A satellite receiver with a compass sits in a plastic box on top of a rover's thin mast. A joint is needed between the two. Datum: the mast's axis and the box's flat underside.

- Mast: aluminium tube, 20 mm outside and 17 mm inside, ending 15 mm below the box. It is glued in.
- Box: 105 × 58 mm, floor 2.4 mm thick, with holes for two stainless 2.9 × 9.5 tapping screws at x = ±19, y = 10.
- Two 1.5 mm wires leave the box's floor at x = 37, loop down to 11 and 13 mm below it and must get into the tube without letting rain run in from above.
- No magnetic material near the compass.
- Loads are the light box, wind and the odd knock.
- Full sun and rain all year.

Five a year.

ASA stands up to sunlight, isn't magnetic and prints without tooling, which suits five a year.

The block is 54 mm long, enough to leave nearly 7 mm of plastic beyond each screw hole, and 36 mm wide, which leaves about 8 mm beside the tube's upper end. It is 30 mm high: the lower 15 mm is a 20.3 mm socket for the glued mast, and a 14 mm bore carries on above it for the wires. The top 3 mm stays closed, so water can't come down from the box.

The wires enter by an 8 mm hole in the end that faces their loop, 9 mm below the top. Its bottom edge is 13 mm below the box, and the loops hang no lower than that, so water could follow the wires in. Pull the loops down to 20 mm below the box when the wires are fitted: they then come up to the hole from below, and drops fall off first.

The screws cut their own threads in 2.3 mm holes, 10 mm deep; 7.1 mm of each screw is in the block. Order them in A2 stainless, as plain or hardened steel would disturb the compass.

It prints upside down on its flat top, with the socket open upward, so the face against the box comes out flat. The lower edges are rounded to 14 mm. This thins the plastic beside the tube to about 6 mm at half the socket's height and to nothing 1.4 mm above the bottom, which is still enough for a light box.

The part in CadQuery (millimetres):

```python
"""Mast head. Hangs from the box's underside, at z = 0."""

import cadquery as cq

MAST_D = 20
MAST_TOP_Z = 416
MAST_HEAD_L, MAST_HEAD_W, MAST_HEAD_H, MAST_HEAD_SCREW = 54, 36, 30, 19
BOX_Z = 431

head = (
    cq.Workplane("XY", origin=(0, 0, -MAST_HEAD_H))
    .box(MAST_HEAD_L, MAST_HEAD_W, MAST_HEAD_H, centered=(True, True, False))
    .faces("<Z").edges("|X").fillet(MAST_HEAD_W / 2 - 4)
    .faces("<Z").workplane(origin=(0, 0, -MAST_HEAD_H))
    .cboreHole(14, MAST_D + 0.3, MAST_TOP_Z - BOX_Z + MAST_HEAD_H, depth=MAST_HEAD_H - 3)
    .faces(">X").workplane(origin=(MAST_HEAD_L / 2, 0, -9))
    .hole(8, MAST_HEAD_L / 2)
    .faces(">Z").workplane(origin=(0, 0, 0))
    .pushPoints([(MAST_HEAD_SCREW, 10), (-MAST_HEAD_SCREW, 10)])
    .hole(2.3, 10)
)

result = head
```
